- Closes the top of a lifting column and gives a robot arm's mounting head something to bolt to.
- Below: a square steel tube, 140 mm outside, 6 mm wall, 12 mm outer corner radius. The cap is welded on its end.
- Above: an aluminium head with four M12 screws on a square of 84 mm about the column's axis. They reach 13 mm below the head's underside. The head's skirt, 144 mm square inside, reaches 14 mm down round the cap, so nothing may stand out past the tube.
- The arm's bending moment is 1000 N m at most, in any direction, when a power cut stops the arm on its brakes.
- Needed: 300 a year.

The screws reach 13 mm down, so the cap is 15 mm thick and holds their whole thread without nuts, which nobody could reach inside the closed tube. It is S235 like the tube, for a plain butt weld.

The outline repeats the tube's: 140 mm square with 12 mm corners. The weld can then be dressed flush all round. Laser cutting gives outline and holes in one step, and the four M12 threads are tapped afterwards.

When the arm tips the head over one edge of the cap, the far pair of screws lies 112 mm from that edge and the near pair 28 mm. At 1000 N m each far screw pulls with about 4.2 kN, which is little for an M12 in 13 mm of steel thread. There is also a 30 mm hole in the middle.

The part in FreeCAD (millimetres):

```python
"""Column cap."""

import FreeCAD as App
import Part
from FreeCAD import Vector

COLUMN = 140
COLUMN_R = 12
COLUMN_PLATE_T = 15
HEAD_BOLTS = 84


def square_of(side, z=0):
    return [Vector(x * side / 2, y * side / 2, z) for x in (-1, 1) for y in (-1, 1)]


def disc(d, z0, z1):
    return Part.makeCylinder(d / 2, z1 - z0, Vector(0, 0, z0))


def slab(w, l, z0, z1, r):
    """A centred rectangle with corners of radius r, from z0 to z1."""
    box = Part.makeBox(w, l, z1 - z0, Vector(-w / 2, -l / 2, z0))
    corners = [e for e in box.Edges if e.BoundBox.ZLength > (z1 - z0) / 2]
    return box.makeFillet(r, corners)


def drilled(d, depth):
    return disc(d, -depth, 0)


def column_plate():
    """Butt-welded on the tube's end and dressed flush."""
    return slab(COLUMN, COLUMN, 0, COLUMN_PLATE_T, COLUMN_R)


cap = column_plate()
cap = cap.cut(disc(30, 0, COLUMN_PLATE_T))
for p in square_of(HEAD_BOLTS, COLUMN_PLATE_T):
    cap = cap.cut(drilled(12, COLUMN_PLATE_T).translated(p))

result = cap
Part.show(result)
```
